- Ties two legs of a grill cart together under one end of the firebox, and carries one side of the ash drawer.
- Heights are from the firebox's lower edge; depths run inward from its outer side face.
- Legs: tubes with facing sides 380 mm apart, at depths of 1 to 51 mm. At heights of -2 to -27 mm they wear 1 mm steel caps, which leave the facing sides bare and reach a depth of 52 mm.
- Firebox: two M5 nuts in the side wall, 334 mm apart, at height 14 mm.
- Drawer: its side wall runs at a depth of 67 mm. A 13 mm rim points outward from it, with its underside at height -2 mm.
- The drawer slides out completely at the front and is put back by feel. It weighs about 30 N with ash.
- The same part must fit both ends of the grill: 60,000 a year.
- Outdoors, with ash and heat from above.

One pressing can do three jobs here: tie, track and mounting. I fold 1.2 mm DC01 into a trough 380 mm long, about as wide as the legs and 25 mm deep, and weld its ends between them. The depth gives the leg frame stiffness that a flat strip lacks.

The trough's inner top edge turns into the track. It ends at a depth of 64 mm, 3 mm short of the drawer's wall, so the rim bears on 10 mm.

The track runs on 27 mm past each leg face and falls 12 mm, so a rim offered up too low is lifted into place. These ramps are 10.5 mm wide and pass the legs' caps with 1.5 mm to spare.

Two rounded ears, 42 mm wide, rise outside the firebox wall to its nuts. The part is symmetrical, so one progressive die serves both ends.

Rain that runs down the firebox wall gets in behind the trough's outer side, and the legs close its ends but for a 1 mm slot at that side. Once weld or ash stops the slots, a closed floor would hold water and ash nearly 22 mm deep, and they would rust it through its powder coat. So the floor has an 8 mm drain hole 20 mm from each end, and the trough empties whichever way the ground slopes.

The part in FreeCAD (millimetres):

```python
"""End rail. A trough between two legs: ears for the firebox outside, the drawer's track inside. The track runs on past the legs, as ramps that lead the drawer in.

x runs along the firebox's side from its middle, y up from its lower edge and z outward from its outer side face, so a depth of 51 mm is z = -51."""

import FreeCAD as App
import Part
from FreeCAD import Vector

SHEET = 1
BEND_R = 1
M5_HOLE = 5.5
W = 600
D = 440
CART_Y = 14
DRAWER_W = 466
TRACK_Y, TRACK_GAP, RAMP_W, RAMP_L, RAMP_DROP = -2, 3, 10.5, 27, 12
LEG_W = 50
LEG_D = 30
INNER_Y = D / 2 - LEG_D
RAIL_T, RAIL_DROP, EAR_W, EAR_H, EAR_PITCH = 1.2, 25, 42, 31, 334
DRAIN_D, DRAIN_IN = 8, 20  # drain holes in the trough's floor, and their distance from its ends
SIDES = (-1, 1)
CART_EARS = [(s * EAR_PITCH / 2, CART_Y) for s in SIDES]


def folded(points, t, along, r=BEND_R):
    """Bent sheet, extruded by the vector along. The points run along one face, with the metal on their left as along points at the viewer."""
    normal = Vector(along).normalize()
    runs = [(b - a).normalize() for a, b in zip(points, points[1:])]
    lefts = [normal.cross(d) for d in runs]
    across = [p + (a + b) * (t / (1 + a.dot(b))) for p, a, b in zip(points, lefts[:1] + lefts, lefts + lefts[-1:])]
    outline = points + across[::-1]
    sheet = Part.Face(Part.makePolygon(outline + outline[:1])).extrude(along)
    insides, outsides = [], []
    for p, q, a, b in zip(points[1:-1], across[1:-1], lefts, lefts[1:]):
        inside, outside = (q, p) if a.cross(b).dot(normal) > 0 else (p, q)
        insides.append(inside + along * 0.5)
        outsides.append(outside + along * 0.5)
    for middles, radius in ((insides, r), (outsides, r + t)):
        edges = [e for e in sheet.Edges if any(e.CenterOfMass.isEqual(m, 1e-4) for m in middles)]
        sheet = sheet.makeFillet(radius, edges)
    return sheet


inner, lip = -LEG_W - SHEET, (DRAWER_W - W) / 2 + TRACK_GAP
knee, tip = INNER_Y + 3, INNER_Y + RAMP_L

section = [(TRACK_Y, lip), (TRACK_Y, inner + RAIL_T), (RAIL_T - RAIL_DROP, inner + RAIL_T), (RAIL_T - RAIL_DROP, 0), (2, 0)]
trough = folded([Vector(-INNER_Y, y, z) for y, z in section], RAIL_T, Vector(2 * INNER_Y, 0, 0))

ramps = [(tip, TRACK_Y - RAMP_DROP), (knee, TRACK_Y), (-knee, TRACK_Y), (-tip, TRACK_Y - RAMP_DROP)]
track = folded([Vector(x, y, lip) for x, y in ramps], RAIL_T, Vector(0, 0, RAMP_W), 2 * RAIL_T)

ears = []
for x, y in CART_EARS:
    ear = Part.makeBox(EAR_W, EAR_H + 20, RAIL_T, Vector(x - EAR_W / 2, -20, 0))
    ear = ear.makeFillet(15, [e for e in ear.Edges if abs(e.tangentAt(e.FirstParameter).z) > 0.9])
    ears.append(ear.cut(Part.makeCylinder(M5_HOLE / 2, 3 * RAIL_T, Vector(x, y, -RAIL_T))))

drains = [
    Part.makeCylinder(
        DRAIN_D / 2,
        4 * RAIL_T,
        Vector(s * (INNER_Y - DRAIN_IN), -RAIL_DROP - 2 * RAIL_T, inner / 2),
        Vector(0, 1, 0),
    )
    for s in SIDES
]

result = trough.multiFuse([track] + ears).cut(drains).removeSplitter()
Part.show(result)
```
